- Pivot for the arm that carries a robot's drive wheel and front caster; 600 needed a year.
- Measured outward from the face of the inner wall: the wall is 5 thick; the arm's two plain bushes, bore 20, lie at 5.5 to 27 and 159 to 180.5; a blind boss lies at 181 to 193, closed by the outer wall. Wall and boss are bored 20.2.
- The arm swings 3 degrees each way.
- Each pivot carries 5 kN at rest; allow double for floor joints.
- It goes in from the inner wall's free side, through a 24 hole in the wall that stands 190 across from it. On that side it may stand out by up to 14, as a fork moves past.
- A 3 mm keeper plate is screwed to that face. Its straight edge lies 7.4 below the pin's axis and must hold the pin endways.

Bending at the outer end settles the strength. If the outer bush took all 5 kN, about 17 from the middle of its support in the boss, that would be 84 N m, or 107 MPa on a 20 pin. Doubled it is 215 MPa, which C45 stands without hardening.

The pin is turned from bright bar and ground to 19.96, so it runs with 0.04 play in 20 bushes and slips through the welded bores. It reaches 192 deep, 1 short of the closed end, and has a 1 mm bevel there to find the second bush and the boss.

A head alone wouldn't keep it from working back out. Instead a groove 3.5 wide and 3 deep takes the keeper's edge, which locks the pin endways. It is round, so the pin may creep round in its bores, which does no harm. Only 6.5 stands out from the wall.

The part in build123d (millimetres):

```python
"""Rocker pin. z = 0 lies in the inner wall's free face, and z points outward; the keeper stands in the groove below it."""

import math
from build123d import *

LEAD_IN = 0.5
WAIST = 510
WALL_T = 5
FORK_X = 216
SLOT_HALF = 94
SLOT_EASE = 2  # the inner wall stands back by the frame's welding tolerance
SLOT_OUT = FORK_X + SLOT_HALF + SLOT_EASE
ROCKER_PIN_D = 20
KEEPER_T = 3
RUNNING = 0.04  # play of a pin in its bush


def path(corners, close=False):
    """Lines and arcs through corners, each (x, y) or (x, y, radius)."""
    points, runs = [Vector(c[0], c[1]) for c in corners], []
    for i, (corner, p) in enumerate(zip(corners, points)):
        if len(corner) > 2 and corner[2]:
            a, b = (points[i - 1] - p).normalized(), (points[(i + 1) % len(points)] - p).normalized()
            half, r = math.radians(a.get_angle(b)) / 2, corner[2]
            runs.append((p + a * (r / math.tan(half)), p + (a + b).normalized() * (r / math.sin(half) - r), p + b * (r / math.tan(half))))
        else:
            runs.append((p,))
    edges = []
    for i, run in enumerate(runs):
        if len(run) == 3:
            edges.append(Edge.make_three_point_arc(*run))
        following = runs[(i + 1) % len(runs)][0]
        if (close or i + 1 < len(runs)) and (following - run[-1]).length > 1e-6:
            edges.append(Edge.make_line(run[-1], following))
    return Wire(edges)


def outline(corners):
    return Face(path(corners, close=True))


def half_section(*corners):
    """Corners (radius, z), to be revolved about z."""
    return Plane.XZ * outline(corners)


r, end = (ROCKER_PIN_D - RUNNING) / 2, WAIST - WALL_T - SLOT_OUT - 1
with BuildPart() as pin:
    revolve(half_section((0, -6.5), (r - LEAD_IN, -6.5), (r, -6), (r, -KEEPER_T - 0.3), (r - 3, -KEEPER_T - 0.3), (r - 3, 0.2), (r, 0.2), (r, end - 1), (r - 1, end), (0, end)), Axis.Z)

result = pin.part
```
